In a pipe robot that braces itself across the bore, each strut swings on a fork of the slider by about 45 degrees, and this part is the pivot. The fork is 28 mm wide over its ears with 6 mm bores and an 8 mm slot in the middle, where a bronze bush of 6 mm bore and 7.9 mm length turns on the part. The strut pushes with up to 330 N in use and 1,000 N if the drive stalls, the place is damp, crews must be able to take the strut off with hand tools, and the year's need is 18.

A bronze bush wants a hard, smooth, rustproof partner, so this is 420 stainless, turned, hardened, tempered to 34 HRC and ground. At that hardness the threads stay tough.

The diameter is 5.96 mm, which slides into 6 mm bores by hand, and the length is the fork's 28 mm. Each end has an M4 thread 7 mm deep. A button screw in it has a head wider than the bore, so the pin can't walk out. Two hex keys free it.

The tapping holes end 4.9 mm from the middle, outside the slot's edges at 4 mm. The pin is therefore solid where it is sheared: 500 N on 27.9 mm² is 18 MPa. Bending is higher. Taking the ears' reaction at mid-ear, 500 × 7 = 3,500 N mm on 20.8 mm³ gives 168 MPa, still low for this steel.

CAD program (CadQuery, mm):

```python
"""Slider pin."""

import cadquery as cq

RUN = 0.04  # off a shaft that runs or slides
PITCH = {3: 0.5, 4: 0.7, 5: 0.8}  # ISO coarse threads
EASE = 0.3  # chamfer of small bores and journals
PIN_THREAD = 7
PIN_D = 6
CLEVIS_W = 28


def drilled_depth(d, depth):
    """A blind thread's hole goes three pitches deeper."""
    return depth + 3 * PITCH[d]


def tapped(body, end, d, depth):
    return body.faces(end).workplane().cboreHole(d - PITCH[d], d, depth, drilled_depth(d, depth))


SLIDER_PIN_L = CLEVIS_W
length = SLIDER_PIN_L

part = (
    cq.Workplane("XY")
    .circle((PIN_D - RUN) / 2)
    .extrude(length / 2, both=True)
    .faces("<Z or >Z")
    .edges()
    .chamfer(EASE)
)
for end in (">Z", "<Z"):
    part = tapped(part, end, 4, PIN_THREAD)

result = part
```
